Cover for the left drive wheel of a 3.2 kg cleaning robot; 200,000 a year. Millimetres: x outward from the robot's centreline, y forward of its centre, z above the ground.
- Stands on a floor at z 25, with 3.2 holes at (89.6, -29), (130, -26), (121, 74.5) and locating holes of 1.95 at (97, -32.8), (90.5, 71.2).
- Clears a 68 wheel at x 105 to 121, axle at y 4, z 34, and its gear case out to x 137.2.
- The wheel's motor lies inside, and its tail (y 54, z 42) reaches inboard to x 86.6; its lead leaves inboard at z 63. A switch on the floor at (94.5, 29.5), up to z 31, has two wires that leave by the same opening. A roller bearing (y 8, up to z 33) enters from inboard.
- Stops the rising gear case at y 4, z 55.2, x 123 to 131: 31 N.
- Anchors a spring's rear loop at (100, -20, 62), pulling 11 N forward. The spring is fitted last, from above.
- Shuts in a 4 mm pivot rod ending at x 136, y 65, z 27.
- Carries a sensor bracket at (135.5, 26, 61).
- Room: x above 84, z below 75. Dust and hair.

The wheel needs height and the gear case needs width, so the hood has two levels. Its roof is at z 72 over the wheel, leaving 2 mm above the tyre, and at 59.5 over the case. ABS with 2 mm walls is stiff enough and moulds in one piece. The core also forms the two inboard openings, so they need no slides.

- A rib of 7.5 by 3 mm under the low roof is the stop: 31 N on 22 mm² is 1.4 MPa.
- The spring's loop hangs on a 4 mm peg pointing down. 11 N at 3.5 mm from its root gives about 6 MPa. A slot 8 mm wide in the roof lets the spring in from above.
- A small box at the front outer corner closes over the rod's end.
- A boss rises to z 61 for the sensor bracket's screw.

Three screws come up through the floor into 2.3 mm pilot holes. Two 1.8 mm pegs locate the hood first.

Alone, the hood would let dust and hair into the robot: the spring's slot, 83 mm long, is open beside the wheel, and so is the motor's opening from z 54, where the neighbouring wall ends, to z 67. A self-adhesive film of 95 by 42 mm closes both. Stuck on after the spring is fitted, it covers the slot with 22 mm of its width, 3 mm more than the slot needs, and hangs over the opening with the other 20, down to z 52. It is slit for the motor's lead and the switch's two wires, and has no adhesive over the opening, so that the moving lead doesn't stick to it. Behind its lower edge the gap between hood and wall, under 2 mm wide, stays open, and some dust and hair can still pass there.

The part in build123d (millimetres):

```python
"""Left wheel hood. It is drawn as the right one, with x outward, and mirrored at the end, so that in the result outward is -X."""

import math
from functools import cache
from build123d import *

def polar(r, angle, about=(0, 0)):
    return about[0] + r * math.cos(math.radians(angle)), about[1] + r * math.sin(math.radians(angle))


ORIGIN = (0, 0)
WALL = 2
DRAFT = 0.7
PIN_DRAFT = 0.55
BOSS = 6
PILOT = 2.3
SMALL_BOSS = 4.8
SMALL_PILOT = 1.7
FOOT_H = 9  # bosses that take a screw from below
PEG_D = 1.8
BELLY = 23
FLOOR = 25
PSD_Z = 61
CARRIER_ON_HOOD = (135.5, 26)
WHEEL_STAGES = [(0.5, 10, 50), (0.7, 13, 47), (0.8, 14, 46)]


def lay_out(stages, directions, output_turn=0):
    """Centre and turn of each shaft of a train, from the output back to the motor, with the teeth in mesh."""
    shafts = [(ORIGIN, output_turn)]
    for (module, pinion, wheel), way in zip(stages[::-1], directions):
        centre, turned = shafts[-1]
        shafts.append((polar(module * (pinion + wheel) / 2, way, centre), way + 180 + (180 + (way - turned) * wheel) / pinion))
    return shafts


AXLE_Y = 4
WHEEL_R = 34
WHEEL_WAYS = (0, -15, 68)
WHEEL_SHAFTS = lay_out(WHEEL_STAGES, WHEEL_WAYS)
_, SLOW_AT, FAST_AT, WHEEL_MOTOR_AT = (centre for centre, _ in WHEEL_SHAFTS)
ARM_PIVOT = (61, -7)
ROD_D = 4
ARM_LOBES = [(ORIGIN, 21.2), (FAST_AT, 15), (WHEEL_MOTOR_AT, 14.2)]
ARM_HOOK = (55, 28)
WHEEL_SPRING_X = 100
WHEEL_SPRING_L = 79
HOOD_X0, HOOD_LOW, HOOD_HIGH, HOOD_FEET = 85, 59.5, 72, [(89.6, -29), (130, -26), (121, 74.5)]
HOOK_PEG = 4
HOOD_PEGS = [(97, -32.8), (90.5, 71.2)]
PIVOT_Y, PIVOT_Z, ROD_END = AXLE_Y + ARM_PIVOT[0], WHEEL_R + ARM_PIVOT[1], 136
ROLLER_Y = 8


def poly(*corners, r=0):
    """A polygon; a corner's third number, or else r, is its radius."""
    with BuildSketch() as outline:
        with BuildLine():
            Polyline(*[c[:2] for c in corners], close=True)
        make_face()
        for c in corners:
            if radius := c[2] if len(c) > 2 else r:
                fillet(outline.vertices().sort_by_distance((c[0], c[1], 0))[0], radius)
    return outline.sketch


def rect(x0, x1, y0, y1, r=0):
    with BuildSketch() as outline:
        with Locations(((x0 + x1) / 2, (y0 + y1) / 2)):
            RectangleRounded(abs(x1 - x0), abs(y1 - y0), r) if r else Rectangle(abs(x1 - x0), abs(y1 - y0))
    return outline.sketch


def discs(d, *points):
    with BuildSketch() as outline:
        with Locations(*points or [ORIGIN]):
            Circle(d / 2)
    return outline.sketch


def drafted(outlines, z0, z1, draft=DRAFT):
    """The solids that outlines give from z0 to z1, narrowing away from z0."""
    solids = []
    for face in (f for outline in (outlines if isinstance(outlines, list) else [outlines]) for f in outline.faces()):
        solid = Solid.extrude(Pos(0, 0, z0) * face, (0, 0, z1 - z0))
        flanks = [f for f in solid.faces() if abs(f.normal_at().Z) < 0.5]
        solids.append(solid.draft(flanks, Plane((0, 0, z0), z_dir=(0, 0, z1 - z0)), draft) if draft else solid)
    return solids


def pad(outlines, z0, z1, draft=DRAFT):
    add(drafted(outlines, z0, z1, draft))


def pocket(outlines, z0, z1, draft=DRAFT):
    add(drafted(outlines, z0, z1, draft), mode=Mode.SUBTRACT)


def holes(d, points, z0, z1):
    """Cored holes that open at z0; deep ones have draft."""
    pocket(discs(d, *points), z0, z1, PIN_DRAFT if abs(z1 - z0) > 4 else 0)


def pegs(*points):
    pad(discs(PEG_D, *points), FLOOR, FLOOR - 1.2, 0)
    pad(discs(PEG_D, *points), FLOOR - 1.2, BELLY + 0.2, 30)


def hood_room():
    """What the hood leaves free for the wheel, its gear case, the motor's tail, the roller bearing and the pivot rod."""
    return [*drafted(rect(HOOD_X0 + WALL, 122.8, -31.8, 70.2, 1.5), FLOOR, HOOD_HIGH - WALL),
            *drafted(poly((110, -21.5), (138.6, -21.5), (138.6, 57.8), (133.2, 57.8), (133.2, 70.2), (110, 70.2), r=1), FLOOR, HOOD_LOW - WALL),
            *drafted(rect(HOOD_X0 - 1, HOOD_X0 + 5, 22, 68.5), FLOOR, HOOD_HIGH - 5), *drafted(rect(HOOD_X0 - 1, HOOD_X0 + 5, ROLLER_Y - 11, ROLLER_Y + 11), FLOOR, 36),
            *drafted(rect(130, ROD_END + 0.3, PIVOT_Y - ROD_D / 2 - 0.15, PIVOT_Y + ROD_D / 2 + 0.15), FLOOR, PIVOT_Z + ROD_D / 2 + 0.1)]


@cache
def right_hood():
    anchor = AXLE_Y + ARM_HOOK[0] - WHEEL_SPRING_L
    with BuildPart() as hood:
        pad(rect(HOOD_X0, 124.8, -33.8, 72.2, 3.5), FLOOR, HOOD_HIGH)
        pad(poly((110, -23.5), (140.6, -23.5), (140.6, 59.8), (135.4, 59.8, 0.5), (135.4, 72.2), (110, 72.2), r=2.5), FLOOR, HOOD_LOW)
        pad(rect(134, ROD_END + 1.9, PIVOT_Y - 6, PIVOT_Y + 3.7, 0.8), FLOOR, PIVOT_Z + 3.7)  # shuts the pivot rod in
        add(hood_room(), mode=Mode.SUBTRACT)
        pegs(*HOOD_PEGS)
        pad(rect(123.5, 131, AXLE_Y - 1.5, AXLE_Y + 1.5), HOOD_LOW - WALL, WHEEL_R + ARM_LOBES[0][1], 0)  # stops the rising gear case
        shoulder = WHEEL_R + ARM_HOOK[1] + 3.5
        pad(rect(WHEEL_SPRING_X - 3.5, WHEEL_SPRING_X + 3.5, anchor - HOOK_PEG - 0.3, anchor + 0.3), HOOD_HIGH - WALL, shoulder, PIN_DRAFT)
        pad(discs(HOOK_PEG, (WHEEL_SPRING_X, anchor - HOOK_PEG / 2)), shoulder, shoulder - 8, PIN_DRAFT)  # takes the spring's rear loop
        pocket(rect(WHEEL_SPRING_X - 4, WHEEL_SPRING_X + 4, anchor + 0.3, AXLE_Y + ARM_HOOK[0] + 4, 1), HOOD_HIGH, HOOD_HIGH - WALL, 0)  # lets the spring in; a film then covers it and the motor's opening
        pad(discs(BOSS, *HOOD_FEET[1:]), FLOOR, FLOOR + FOOT_H + 1)
        pad(rect(HOOD_X0 + 1, HOOD_FEET[0][0] + 3.6, -32.8, HOOD_FEET[0][1] + 3.6, 1.5), HOOD_HIGH - WALL, FLOOR, PIN_DRAFT)
        holes(4.8, HOOD_FEET[:1], HOOD_HIGH, FLOOR + FOOT_H + 1)
        holes(PILOT, HOOD_FEET, FLOOR, FLOOR + FOOT_H)
        pad(discs(SMALL_BOSS, CARRIER_ON_HOOD), HOOD_LOW, PSD_Z)
        pad(discs(SMALL_BOSS - 0.2, CARRIER_ON_HOOD), HOOD_LOW - WALL, PSD_Z - 5.5)
        holes(SMALL_PILOT, [CARRIER_ON_HOOD], PSD_Z, PSD_Z - 5.5)
    return hood.part


result = mirror(right_hood(), Plane.YZ)
```
